The frame of a barge platform has two deep box beams. This piece forms part of the upper flange over a beam's outer run, which is 3,902 mm long. The two webs are 40 thick, with outer faces 1,120 apart. At the run's inner end, where it butts against a thicker flange, the beam is 2,000 deep over all and bends with up to 46 MN m either way in an accident; further out there is less. An end plate closes the outer end. Deck plates are cut to meet the flange's inner edge. Eight pieces a year, out in sea air.

At 46 MN m the webs take about 30 % of the bending, which leaves some 17 MN for the flange. A width of 1,200 and a thickness of 50 give 60,000 mm² and 280 MPa on average, below the yield of S355. The width also leaves 40 outside each web, enough for a fillet weld.

I plasma cut it from plate. The whole run would be longer than a 3,000 mm sheet, so it is split into two equal lengths of 1,951, butt welded right through. The joint then lies in the middle of the run, where the moment is well below its peak. The outline is a plain rectangle, so all eight pieces of a year are alike and fit either beam.

CAD program (CadQuery, mm):

```python
"""Side flange."""

import math
import cadquery as cq


def sin(degrees):
    return math.sin(math.radians(degrees))


def cos(degrees):
    return math.cos(math.radians(degrees))


CYLINDER_X = 7100
V_ANGLE = 30  # side beams against the centre line
VERTEX = 230  # the beams' centre lines meet this far inside a rear cylinder
VERTEX_X = CYLINDER_X - VERTEX * cos(V_ANGLE)
BEAM_W = 1200
FLANGE_T = 50
JOINT = 3200
BEAM_END = VERTEX_X / sin(V_ANGLE) - JOINT
BELLY_FROM = 6700
SIDE_PANEL = (BEAM_END - BELLY_FROM) / 2


def panel(width, thickness, length):
    """A plate that is wider than stock flats; it runs along X from the origin, centred on Y and Z."""
    return cq.Workplane("XY").box(length, width, thickness, centered=(False, True, True))


def make_side_flange():
    return panel(BEAM_W, FLANGE_T, SIDE_PANEL)


result = make_side_flange()
```
